- Carries the electronics in a drone's nose; 400 a year.
- Datum: middle of a crossbeam's flat top; distances run forward from it.
- Crossbeam: M4 threads 100 mm to each side.
- Nose cover: four M4 screws from below, at 138 mm to each side and 41 forward, and 50 mm to each side and 113 forward.
- Circuit board: four M3 points, 110 × 34 mm apart, centred 62 forward, 8 mm above the datum.
- Three taped units over the crossbeam, up to 46 mm deep, reaching 93 mm to each side; a fourth, 44 × 32 mm, 92 to one side and 76 forward.
- Camera: upright back face 131 forward, two M3 screws 24 mm to each side and 24 below the datum.
- Leads pass down near 90 mm to each side, 45 forward; three 3 mm leads with 12 mm plugs on the centre line, 106 forward.
- Room: 185 mm to each side, narrowing from 66 forward to 120 at 107.
- Load: under 2 kg, with vibration.

Everything here bolts or sticks to one level, except the camera, which needs an upright face. That is a flat sheet with a single bend. At 400 a year it needs no tool of its own: laser-cut from 2.5 mm 5052-H32, which bends without cracking, then anodised.

The plate is 292 mm wide over the crossbeam and tapers forward to reach the front cover screws. From its front edge a tongue 68 mm wide bends down 90° and carries the camera. The bend starts 5 mm beyond that edge, so the plate beside it stays flat.

The board stands on four clinched M3 standoffs, pressed in after anodising, because 2.5 mm of sheet gives a thread little depth. Two rounded windows of 40 × 24 mm let the side leads down. On bare edges vibration can chafe the leads through, so a rubber edge strip is glued round each window after anodising, before the leads go in. It is 1.5 mm thick, which leaves 37 × 21 mm, and has no steel core, so that it follows the 6 mm corners. Its lips reach 3 mm over the sheet, as the fourth unit stands 4 mm away. A 16 mm hole with a grommet, which leaves 13 mm, takes the three centre ones. Beside a 3 mm lead a round plug of 12 mm needs 15 mm, so all three plugs go through the bare hole first, and a slit grommet is then put round the leads.

The model, in OpenSCAD:

```openscad
// Front deck. The origin is the brief's datum; forward is -y, and up is z.
//
// NOSE_BOSSES, CAMERA_BACK and CAMERA_Z count from the middle of the drone's frame, 299 behind the datum and 30 below it.

$fn = 96;

SIDES = [1, -1];

HINGE_Y = 259;
BEAM_H = 60;
BEAM_TOP = BEAM_H / 2;
CROSS_FROM = 20;
CROSS_TO = 60;
CROSS_MID = HINGE_Y + (CROSS_FROM + CROSS_TO) / 2;
DECK_SCREW_X = 100;
BEND_K = 0.38;

DECK_T = 2.5;
BEND_R = DECK_T;  // inside the bend
CLINCH_D = 4.2;  // an M3 clinch fastener's shank
NOSE_BOSSES = [for (sx = SIDES, p = [[138, -340], [50, -412]]) [sx * p[0], p[1]]];
CAMERA_Z = 6;
CAMERA_BACK = -430;
PLUG_HOLE_D = 16;
SIGNAL_BOARD_Y = -62;
DECK_HOLE_Y = -106;
SIGNAL_BOARD_SCREWS = [for (x = [-55, 55], y = [-17, 17]) [x, y]];

ALLOWANCE = PI / 2 * (BEND_R + BEND_K * DECK_T);  // flat length of the bend
CAMERA_BEND = CAMERA_BACK + CROSS_MID + 2 * DECK_T - ALLOWANCE / 2;
CAMERA_SCREW_Y = CAMERA_BEND - ALLOWANCE / 2 - (BEAM_TOP - DECK_T - CAMERA_Z);
BEND_START = CAMERA_BACK + CROSS_MID + 2 * DECK_T;
BEND_END = BEND_START - ALLOWANCE;  // on the flat blank
TONGUE = 34;  // half the width that is bent
LAP = 1;  // the bend's overlap with the flats on either side

// (x, y, corner radius)
HALF_BLANK = [
    [146, 32, 5],
    [146, -50, 5],
    [62, -121, 4],
    [34, -121, 2],
    [TONGUE, CAMERA_SCREW_Y - 9, 4]
];

HOLES = [  // (x, y, diameter)
    for (sx = SIDES) [sx * DECK_SCREW_X, 0, 4.5],
    for (p = NOSE_BOSSES) [p[0], p[1] + CROSS_MID, 4.5],
    for (sx = SIDES) [sx * 24, CAMERA_SCREW_Y, 3.4],
    for (p = SIGNAL_BOARD_SCREWS) [p[0], p[1] + SIGNAL_BOARD_Y, CLINCH_D],
    [0, DECK_HOLE_Y, PLUG_HOLE_D]
];

// A whole outline from its half at x > 0.
function mirrored(half) = [
    each half,
    for (i = [len(half) - 1 : -1 : 0]) [-half[i][0], half[i][1], half[i][2]]
];

function box(x0, x1, y0, y1, r) = [[x0, y0, r], [x1, y0, r], [x1, y1, r], [x0, y1, r]];

function xy(p) = [p[0], p[1]];
function unit(v) = v / norm(v);

// The arc that rounds corner p, between its neighbours a and b.
function corner(a, p, b) =
    let (
        back = unit(xy(a) - xy(p)),
        on = unit(xy(b) - xy(p)),
        half = acos(back * on) / 2,
        centre = xy(p) + unit(back + on) * p[2] / sin(half),
        start = xy(p) + back * p[2] / tan(half) - centre,
        from = atan2(start[1], start[0]),
        sweep = (180 - 2 * half) * sign(cross(-back, on)),
        steps = ceil($fn * abs(sweep) / 360)
    )
    [for (i = [0 : steps]) let (t = from + sweep * i / steps) centre + p[2] * [cos(t), sin(t)]];

// A flat face through (x, y, corner radius).
module outline(points) {
    n = len(points);
    polygon([for (i = [0 : n - 1]) each corner(points[(i + n - 1) % n], points[i], points[(i + 1) % n])]);
}

module flat_blank() {
    difference() {
        outline(mirrored(HALF_BLANK));
        for (h = HOLES)
            translate([h[0], h[1]]) circle(d = h[2]);
        // a rubber edge strip, 1.5 thick, lines each window
        for (sx = SIDES)
            outline(box(sx * 72, sx * 112, -56, -32, 6));
    }
}

// The flat blank between two y levels.
module strip(y0, y1) {
    intersection() {
        flat_blank();
        translate([-200, y0]) square([400, y1 - y0]);
    }
}

module base() {
    linear_extrude(DECK_T) strip(BEND_START, 100);
}

module bend() {
    translate([-TONGUE, BEND_START, -BEND_R])
        rotate([90, 0, 90])
            linear_extrude(2 * TONGUE) {
                intersection() {
                    difference() {
                        circle(BEND_R + DECK_T);
                        circle(BEND_R);
                    }
                    translate([-BEND_R - DECK_T, 0]) square(BEND_R + DECK_T);
                }
                translate([0, BEND_R]) square([LAP, DECK_T]);
                translate([-BEND_R - DECK_T, -LAP]) square([DECK_T, LAP]);
            }
}

// The camera's flange, folded down.
module flange() {
    translate([0, BEND_START - BEND_R, -BEND_R])
        rotate([90, 0, 0])
            linear_extrude(DECK_T)
                translate([0, -BEND_END]) strip(-200, BEND_END);
}

module front_deck() {
    union() {
        base();
        bend();
        flange();
    }
}

front_deck();
```
